- Spreads the light of small lamps into one eye of a toy robot, so that it glows as a blocky shape.
- Datum: the inner face of a dark light grid, on the eye's middle; depth counts back toward the lamps.
- Shape to light: squares of 3.5 mm, four wide and five high, without the four corners. The grid's opening is 0.05 mm larger all round.
- In front: the pixels should stand 2.2 mm forward of the datum, close behind a window.
- Room behind the grid: 20.2 mm square at the datum, widening slightly toward the lamps.
- Lamp board: flat, at depth 6.2. It is screwed on last and may press on this part's corners.
- No load beyond that clamping; indoors.
- Two eyes a robot, 60,000 pieces a year.

An even glow needs a milky material of even thickness, so I mould opal polycarbonate with a 1.4 mm wall throughout.

A plate 20 mm square lies against the grid's inner face and fills the room with 0.1 mm a side. The eye's shape rises 2.2 mm from it and passes through the grid with 0.1 mm a side. Solid, that block would be 3.6 mm thick: dimmer than its edge and prone to sink marks. I core it from behind by 2.2 mm, which leaves 1.4 mm at the front.

Four legs, 2 mm thick at their tips, stand 8.5 mm from the middle in both directions. They are 4.8 mm long and reach the lamp board, which then clamps the diffuser without screws or glue. They also keep the space between lamps and plate open, so that the light can spread.

The part in build123d (millimetres):

```python
"""Diffuser. An eye's, cored out behind its pixels. The grid's inner face lies at y = -32.2; y grows toward the lamps, and z is up."""

import math
from build123d import *

Y = Vector(0, 1, 0)
DRAFT = 1.0
FIT_DRAFT = 0.6
GRID_Y, FACE_BOARD_Y, PIXEL_PROUD = -32.2, -26.0, 2.2
EYE_PLATE = (20.0, 20.0)
DIFFUSER_THICK = 1.4
PIXEL = 3.5


def slope(degrees):
    return math.tan(math.radians(degrees))


def upright(y):
    """The plane at y on which a sketch's (x, y) is (x, z); it faces the front."""
    return Plane.XZ.offset(-y)


def rod(at, way, long, d, draft=0.0):
    """A cylinder of diameter d at its start; with draft it widens along the way."""
    plane = Plane(origin=at, z_dir=way)
    return Solid.make_cone(d / 2, d / 2 + long * slope(draft), long, plane) if draft else Solid.make_cylinder(d / 2, long, plane)


def slab(xs, ys, zs, way=None, draft=FIT_DRAFT):
    """A box; with a way, it has these sizes where it starts and widens along the way."""
    spans = [sorted(span) for span in (xs, ys, zs)]
    if way is None:
        return Solid.make_box(*(b - a for a, b in spans), Plane([a for a, _ in spans]))
    k = max(range(3), key=lambda i: abs(tuple(way)[i]))
    start, end = spans[k][::round(tuple(way)[k])]
    (u0, u1), (v0, v1) = spans[:k] + spans[k + 1:]
    ends = []
    for at, more in ((start, 0), (end, abs(end - start) * slope(draft))):
        corners = [[u0 - more, v0 - more], [u1 + more, v0 - more], [u1 + more, v1 + more], [u0 - more, v1 + more]]
        ends.append(Wire.make_polygon([(*c[:k], at, *c[k:]) for c in corners]))
    return Solid.make_loft(ends, ruled=True)


def about(middle, size):
    return middle - size / 2, middle + size / 2


def eye_pixels(more):
    """Four pixels by five, without the corners."""
    with BuildSketch() as sketch:
        Rectangle(4 * PIXEL + 2 * more, 3 * PIXEL + 2 * more)
        Rectangle(2 * PIXEL + 2 * more, 5 * PIXEL + 2 * more)
    return sketch.sketch


def diffuser(size, pixels):
    """A plate on four legs, with the pixels that stand in the grid."""
    wide, high = size
    with BuildPart() as part:
        add(slab(about(0, wide), (GRID_Y, GRID_Y + DIFFUSER_THICK), about(0, high)))
        extrude(upright(GRID_Y) * pixels(-0.05), PIXEL_PROUD, dir=-Y)
        add([rod((a * (wide / 2 - 1.5), FACE_BOARD_Y, b * (high / 2 - 1.5)), -Y, FACE_BOARD_Y - GRID_Y - DIFFUSER_THICK, 2, DRAFT) for a in (1, -1) for b in (1, -1)])
    return part.part


with BuildPart() as part:
    add(diffuser(EYE_PLATE, eye_pixels))
    extrude(upright(GRID_Y + DIFFUSER_THICK) * eye_pixels(-DIFFUSER_THICK), PIXEL_PROUD, dir=-Y, mode=Mode.SUBTRACT)

result = part.part
```
